Distances run rearward from the back face of the reducer's flange.

- Holds motor, rotor bearing and brake in line behind the reducer of a robot joint.
- Reducer: flange 95 mm across with twelve M3 screws on an 84 mm circle; body 74 mm across, 25.5 mm long.
- Arm link: recess 95.1 mm across, with a ledge at 4 mm whose opening is 77.5 mm. The M3 screws end in this ledge.
- Stator: 70 mm across, from 35 to 45 mm; its windings stand out 5 mm at each end and are 66 mm across. Three 1.6 mm leads leave at the rear.
- Bearing 24 × 5 mm, from 53.5 mm; its outer ring floats on a 1.2 mm wave washer.
- Brake: flat face at 59.7 mm, three M3 screws on a 40 mm circle.
- Motor torque 1.15 N m at peak; the motor's heat must reach the link.
- 300 a year.

Everything here hangs on one axis, so I turn the case from 6061 and bore the reducer, stator and bearing seats in one chucking. The bearing seat opens to the rear, behind its lip, so it is cut from the front with a back-boring bar that passes the lip's 20 mm bore. Aluminium also carries the motor's heat to the link.

A 4 mm flange, 95 mm across, is clamped between reducer and ledge by the reducer's own twelve screws. Behind it the outside is 77 mm, which passes the 77.5 mm opening and leaves a 1.5 mm wall round the reducer's body.

The stator is bonded into a 70.04 mm bore against a shoulder at 45 mm. At peak the bond carries 1.15 / 0.035 = 33 N, over some 2,200 mm². The floor starts at 52 mm, 2 mm behind the windings. It is 7.7 mm thick, enough for the bearing, its washer and three M3 threads for the brake. A lip of 20 mm bore stops the bearing's outer ring after 0.4 mm of float. The leads leave by a 5 mm hole between stator and floor.

The part in CadQuery (millimetres):

```python
"""Large motor case. z = 0 is the back face of the reducer's flange, and rearward is -z."""

import math
import cadquery as cq


class Large:
    flange = 95
    flange_pcd = 84
    flange_n = 12
    body = 74
    depth = 25.5
    input_z = -31.5
    stator = 70
    stack = 10


CLEAR = {3: 3.4, 4: 4.5, 5: 5.5, 6: 6.6, 8: 9}  # clearance holes for metric screws
LEDGE_Z = -4
BEARING_D = 24
BEARING_W = 5
WAVE_H = 1.2
CASE_FLOOR = -53.5
CASE_LIP_D, CASE_LIP_Z = 20, (CASE_FLOOR + 0.4, CASE_FLOOR + 1.5)  # the lip that ends the outer ring's float
CASE_END = CASE_FLOOR - BEARING_W - WAVE_H
BRAKE_PCD = 40
LEAD_Z = -49
LEAD_ANGLE = 155
LEAD_HOLE = 5
LEAD_IN = 0.5


def polar(r, degrees):
    return r * math.cos(math.radians(degrees)), r * math.sin(math.radians(degrees))


def circle(d, count, start=0):
    return [polar(d / 2, start + k * 360 / count) for k in range(count)]


def level(z):
    return cq.Workplane("XY", origin=(0, 0, z))


def stack_z(j):
    """Front and rear face of the stator's laminations."""
    return j.input_z - 3.5, j.input_z - 3.5 - j.stack


def motor_case_section(j):
    flange, body, seat, race, rear, c = j.flange / 2, j.body / 2, j.stator / 2 + 0.02, BEARING_D / 2 + 0.015, stack_z(j)[1], LEAD_IN
    return [(body + c, 0), (flange, 0), (flange, LEDGE_Z + c), (flange - c, LEDGE_Z), (body + 1.5, LEDGE_Z), (body + 1.5, -30), (j.stator / 2 + 2, -31.5),
            (j.stator / 2 + 2, CASE_END + 1), (j.stator / 2 + 1, CASE_END), (race + c, CASE_END),
            (race, CASE_END + c), (race, CASE_LIP_Z[0]), (CASE_LIP_D / 2, CASE_LIP_Z[0]), (CASE_LIP_D / 2, CASE_LIP_Z[1]), (j.stator / 2 - 1.3, CASE_LIP_Z[1]),
            (j.stator / 2 - 1.3, rear), (seat, rear), (seat, -j.depth - 3), (body, -j.depth - 1), (body, -c)]


def radial_plane(d, z, angle):
    """The plane that touches a cylinder about z."""
    return cq.Plane(origin=(*polar(d / 2, angle), z), xDir=(0, 0, 1), normal=(*polar(1, angle), 0))


j = Large

case = cq.Workplane("XZ").polyline(motor_case_section(j)).close().revolve(360, (0, 0, 0), (0, 1, 0))
case = case.cut(level(0).pushPoints(circle(j.flange_pcd, j.flange_n)).circle(CLEAR[3] / 2).extrude(LEDGE_Z))
case = case.cut(level(CASE_LIP_Z[1]).pushPoints(circle(BRAKE_PCD, 3)).circle(3 / 2).extrude(CASE_END - CASE_LIP_Z[1]))
case = case.cut(cq.Workplane(radial_plane(j.stator + 4, LEAD_Z, LEAD_ANGLE)).circle(LEAD_HOLE / 2).extrude(-5))

result = case
```
